Job: close the far end of a cassette cradle and hold a strip with two small bearings. X from the cradle's middle, to the right as seen from outside, Z up from its bottom line; the platform at the other end is 108 mm wide.

On the inner side:
- Rails: M4 threads at X ±48, Z 23 and 39; 3 mm dowels at X ±48, Z 31.
- Bearing strip: M3 screws from inside at X ±23, Z 59; 3 mm dowels at X ±23, Z 50, one of them in a slot.
- The strip's bearings end level with your face, which keeps their outer rings in. Roller at (−3.5, 54): outer ring 13 mm, turning ring 8.2. Stop bar at (8.05, 57.25): 9 mm and 5.6. 
- Two 11 mm locators: M3 screws at X ±37, Z 57.

On the outer side: a tag plate with M3 screws at (3, 32) and (38, 40), and M4 thumb screws at (38, 15) and on the stop bar's axis.

Loads are a few newtons. Clean room; 80 a year.

Position matters more than strength here, since this plate puts the roller's far end in line with its near one. I mill it from 6061 on both faces, 108 × 68 × 6 mm. The height leaves 5.5 mm above the locators.

Four 3 mm dowel holes are reamed in it, two for the rails and two for the strip. Six millimetres also give the M3 screws a thread of two diameters. The rail screws are countersunk M4, flush with the outer face.

The plate shuts in the bearings' outer rings but must not touch the turning ones. Two pockets 1 mm deep give them room: 10.5 mm wide for the 8.2 mm ring and 7 mm for the 5.6 mm one. Both are narrower than the outer rings, which still find a stop.

Both thumb screws get M4 threads through the plate. The one on the stop bar's axis opens into the smaller pocket, which leaves it 5 mm of thread.

The part in CadQuery (millimetres):

```python
"""End plate, drawn flat: the brief's Z is Y here, and Z runs outward from the inner face at 0."""

from math import asin, cos, degrees, radians
import cadquery as cq

CLEAR = {2.5: 2.9, 3: 3.4, 4: 4.5, 5: 5.5, 6: 6.6}
SUNK_HEAD = 2.24
PIN_D = 3
BOX_W = 108
LOCATORS = [(-37, 57), (37, 57)]
CRADLE_W = 106
RAIL_WEB = 10
RAIL_SCREW_ZS = (23, 39)
RAIL_PIN_Z = sum(RAIL_SCREW_ZS) / 2
RAIL_SCREW_X = (CRADLE_W - RAIL_WEB) / 2
RAIL_SCREWS = [(side * RAIL_SCREW_X, z) for side in (-1, 1) for z in RAIL_SCREW_ZS]
RAIL_PINS = [(side * RAIL_SCREW_X, RAIL_PIN_Z) for side in (-1, 1)]
END_H, END_T = 68, 6
STRIP_SCREWS = [(-23, 59), (23, 59)]
STRIP_PINS = [(x, 50) for x, _ in STRIP_SCREWS]
TAG_SCREWS = [(3, 32), (38, 40)]
CORNER_KNOB = (38, 15)
ROLLER_AT = (-3.5, 54)
ROLLER_D = 14
BAR_MODULE = 0.5
BAR_TEETH = 24
BAR_TOP = ROLLER_AT[1] + ROLLER_D / 2 + 0.25
STOP_BAR_D = 8
BAR_CENTRES, BAR_Z = BAR_MODULE * BAR_TEETH, BAR_TOP - STOP_BAR_D / 2
BAR_ANGLE = degrees(asin((BAR_Z - ROLLER_AT[1]) / BAR_CENTRES))
STOP_BAR_AT = (ROLLER_AT[0] + BAR_CENTRES * cos(radians(BAR_ANGLE)), BAR_Z)
RING_ROOM, BAR_RING_ROOM, RING_ROOM_DEPTH = 10.5, 7, 1  # clear of the bearings' inner rings


plate = (
    cq.Workplane("XY")
    .box(BOX_W, END_H, END_T, centered=(True, False, False))
    .edges("|Z")
    .fillet(2)
    .faces(">Z")
    .workplane(origin=(0, 0, END_T))
    .pushPoints(RAIL_SCREWS)
    .cskHole(CLEAR[4], SUNK_HEAD * 4, 90)
    .pushPoints(LOCATORS + STRIP_SCREWS + TAG_SCREWS)
    .hole(3)
    .pushPoints(RAIL_PINS + STRIP_PINS)
    .hole(PIN_D)
    .pushPoints([CORNER_KNOB, STOP_BAR_AT])
    .hole(4)
)
for spot, diameter in ((ROLLER_AT, RING_ROOM), (STOP_BAR_AT, BAR_RING_ROOM)):
    room = cq.Workplane("XY").moveTo(*spot).circle(diameter / 2).extrude(RING_ROOM_DEPTH)
    plate = plate.cut(room)

result = plate
```
